The holding brake of a servo motor grips a disc, and this part ties that disc to the shaft. Positions are from the part's rear end.

- Shaft: 20 mm seat with a shoulder at 16 mm and a circlip at 0. The key is 6 mm wide, and its top lies 12.5 mm from the axis.
- Disc: steel, lying from 0 to 3 mm. Its hole is a 38.3 mm square with corners on a 48.6 mm circle. It must slide lengthwise.
- At assembly the disc comes on from the rear, unseen, while the shaft is turned by hand until the two engage.
- A fixed plate with a 53 mm bore surrounds the part from 4 to 7 mm.
- Torque: 16 N m, either way.
- 10,000 a year.

Square, keyway and lead-in all run along the axis, so a press can form them in one stroke from steel powder. Milling a square and broaching a keyway 10,000 times a year would cost more. Only the bore is ground after sintering, because it sets how true the hub sits.

The square is 38 mm across flats, 0.3 mm under the disc's hole, with its corners cut to a 48 mm circle. That clears the 53 mm plate by 2.5 mm. The keyway points at a corner of the square, where the wall is thicker than behind a flat.

The rear end has a 1 mm lead-in at 45°, so the unseen disc finds its way on. It leaves 2 of the disc's 3 mm on the full square. At 16 N m each of the four flats carries about 16,000 / (4 × 14) = 286 N near its end.

The model, in build123d:

```python
"""Brake hub. Its rear end has a lead-in for the disc; as sintered, it has stock in its bore."""

from build123d import *

DRAFT = 1
HUB_SEAT_D = 20
HUB_L = 16
HUB_KEY = (6, 6, 14)
HUB_SQUARE = 38
HUB_CORNERS = 48
HUB_KEYWAY = 12.8
HUB_LEAD_IN = 1
HUB_LAND = 0.2


def drafted(sketch, start, end, angle=DRAFT, tip=0):
    """The sketch drawn from one height to another, narrowing on its way; tip is the radius round its far end."""
    root = Plane((0, 0, start), z_dir=(0, 0, end - start))
    prisms = [Solid.extrude(face.moved(Location((0, 0, start))), (0, 0, end - start)) for face in sketch.faces()]
    prisms = [prism.draft([f for f in prism.faces() if abs(f.normal_at().Z) < 0.5], root, angle) for prism in prisms]
    return Part() + [prism.fillet(tip, prism.faces().sort_by(Axis(root.origin, root.z_dir))[-1].edges()) if tip else prism for prism in prisms]


def hub_square(play=0.0, wall=0.0):
    with BuildSketch() as square:
        side = HUB_SQUARE + play + 2 * wall
        Rectangle(side, side, rotation=45)
        Circle(HUB_CORNERS / 2 + play + wall, mode=Mode.INTERSECT)
        fillet(square.vertices(), 1.5 + wall)
    return square.sketch


def hub_bore(stock=0.0):
    with BuildSketch() as bore:
        Circle(HUB_SEAT_D / 2 + 0.01 - stock)
        RectangleRounded(HUB_KEY[0] + 0.03, HUB_KEYWAY, 0.25, align=(Align.CENTER, Align.MIN))
    return bore.sketch


stock = 0.0

with BuildPart() as hub:
    with BuildSketch(Plane.XY.offset(HUB_LEAD_IN)):
        add(hub_square())
    extrude(amount=HUB_L - HUB_LEAD_IN)
    add(drafted(hub_square(wall=-HUB_LAND), HUB_LEAD_IN, 0, 45))
    extrude(hub_bore(stock), HUB_L, mode=Mode.SUBTRACT)

result = hub.part
```
